A servo in a drone's tail moves its control surface through a short link, and this is the rod between the link's two bought ball sockets. Ball centres are 46 mm apart. Measured from its ball's centre, each socket is 14 mm long, and its M2 thread takes 7 mm of rod from the outer end. The servo can give 1.5 N m at a 17 mm arm, whose lever on the rod shrinks to 15.4 mm at the full 25° throw, so the rod sees up to 97 N in push and in pull, reversing all through a flight. Length must be adjustable by a turn or so to set the neutral position. The link runs partly outside the skin, in rain. Sixty rods cover a year, at two an aircraft.

Pushing governs a thin rod. Between balls 46 mm apart, even a wire as thin as the M2 thread's 1.5 mm core would buckle only near 230 N, more than twice the servo's 97 N. A plain 2 mm wire is therefore enough, and takes the M2 thread directly.

The length follows from the sockets: 46 mm less the 7 mm between each ball's centre and the rod's end leaves 32 mm.

Each end is threaded for 9 mm, 2 mm more than the socket takes, so the length can be adjusted without running out of thread. The middle 14 mm stays plain.

Stainless steel 304 needs no coating, which would clog so fine a thread, and stands the rain. The rod is straight, so the load runs through both balls without bending it. It is cut from wire on the wire former.

CAD program (OpenSCAD, mm):

```openscad
// Ruddervator pushrod.

$fn = 96;

TAIL_BAY = [-56, 20, -78, -26, 46];
LINK_LENGTH = 14;
LINK_THREAD = 7;

function pushrod_length(size) = size[4] - 2 * (LINK_LENGTH - LINK_THREAD);

d = 2;
length = pushrod_length(TAIL_BAY);

cylinder(h = length, d = d);
```
